A relay's alarm contact closes when a snapping plate strikes this sprung part. The reset rod later uses the same part to push the plate back.

Datum: left face of the terminal's foot, at its top edge, in the plane of the rod's axis; x right, y back, z up (mm).

- Mounting face: 2 high below the datum, y -0.7 to 1.7.
- It carries a contact 2 in diameter and 0.7 high, which the plate's contact meets at x -1.3, y 0.5, z 10.6, pushing right with 0.3 N. The rod must back it there.
- Rod axis at x 4.1. At rest its radius is 2.0 from z 12.0 to 13.3, grows to 3.6 at z 15.3, and stays so to z 16.7. It moves down 3.
- With the rod down 2.4 or more, the contact must have moved at least 0.9 to the left.
- 100,000 a year, each good for thousands of resets.

The part must bend easily for the rod yet stand firm when the plate strikes. A phosphor bronze leaf, 0.15 × 2.4 mm, does both, because the rod supports its upper end.

From the foot it rises with a 2.5° lean to the left, which puts the contact in the plate's path. At 12 mm it cranks 3.2 mm to the right and turns back in a round nose. The nose rests on the rod's narrow part at z 13.0, just below the cone. The leaf is bent 1° short of its seated lean, so the nose stays on the rod.

When the rod goes down, the nose moves 1.6 mm and the contact about 1.1 mm. Bending stress at the foot is then about 270 MPa, which hard bronze strip stands repeatedly. The leaf is blanked and bent with 0.6 mm inside radii, four times its thickness.

CAD program (FreeCAD, mm):

```python
"""NO leaf, drawn as it sits on the rod; it is bent to a lean of 1.5 degrees, not the 2.5 drawn.

The brief's datum lies at (-7.9, 40.6, 70.3) here.
"""

import FreeCAD as App
import Part
from FreeCAD import Vector
from math import copysign, cos, radians, sin

AUX_T = 1
LEAF_T, LEAF_Z, LEAF_R = 0.15, (68.3, 70.3), 0.6
NO_Y = (39.9, 42.3)
NO_LEG_X = -7.4
NO_LEAN = 2.5
NO_KNEE = 12
NO_NOSE = (-5.3, 82.85), (-6.45, 84.2)


def band(y, path, t, radius):
    """The edge view of strip t thick, bent along a centre line with that inside radius."""
    points = [Vector(x, y, z) for x, z in path]
    runs = [b - a for a, b in zip(points, points[1:])]
    normals = [Vector(-run.z, 0, run.x).normalize() for run in runs]

    # Each bend: its centre, its signed centre line radius (positive to the left) and its normals
    bends = []
    for corner, n1, n2 in zip(points[1:-1], normals, normals[1:]):
        r = copysign(radius + t / 2, -n1.cross(n2).y)
        centre = corner + (n1 + n2) * (r / (1 + n1.dot(n2)))
        bends.append((centre, r, (n1, (n1 + n2).normalize(), n2)))

    # Up the left side, then back down the right side
    outline = [[points[0] + normals[0] * (t / 2)]]
    for centre, r, across in bends:
        outline.append([centre + n * (t / 2 - r) for n in across])
    outline.append([points[-1] + normals[-1] * (t / 2)])
    outline.append([points[-1] - normals[-1] * (t / 2)])
    for centre, r, across in reversed(bends):
        outline.append([centre - n * (t / 2 + r) for n in reversed(across)])
    outline.append([points[0] - normals[0] * (t / 2)])

    # Three points make an arc, and lines join the rest
    edges = []
    for here, following in zip(outline, outline[1:] + outline[:1]):
        if len(here) == 3:
            edges.append(Part.Arc(*here).toShape())
        edges.append(Part.LineSegment(here[-1], following[0]).toShape())
    return Part.Face(Part.Wire(edges))


def leaning(root, lean):
    """Gives (x, z) of a point, across and up, of a strip that leans to the left from its root."""
    a = radians(lean)
    return lambda across, up: (root[0] + across * cos(a) - up * sin(a), root[1] + across * sin(a) + up * cos(a))


on_no_leaf = leaning((NO_LEG_X - (AUX_T + LEAF_T) / 2, LEAF_Z[1]), NO_LEAN)
NO_PATH = [(on_no_leaf(0, 0)[0], LEAF_Z[0]), on_no_leaf(0, 0), on_no_leaf(0, NO_KNEE), *NO_NOSE]

result = band(NO_Y[0], NO_PATH, LEAF_T, LEAF_R).extrude(Vector(0, NO_Y[1] - NO_Y[0], 0))
Part.show(result)
```
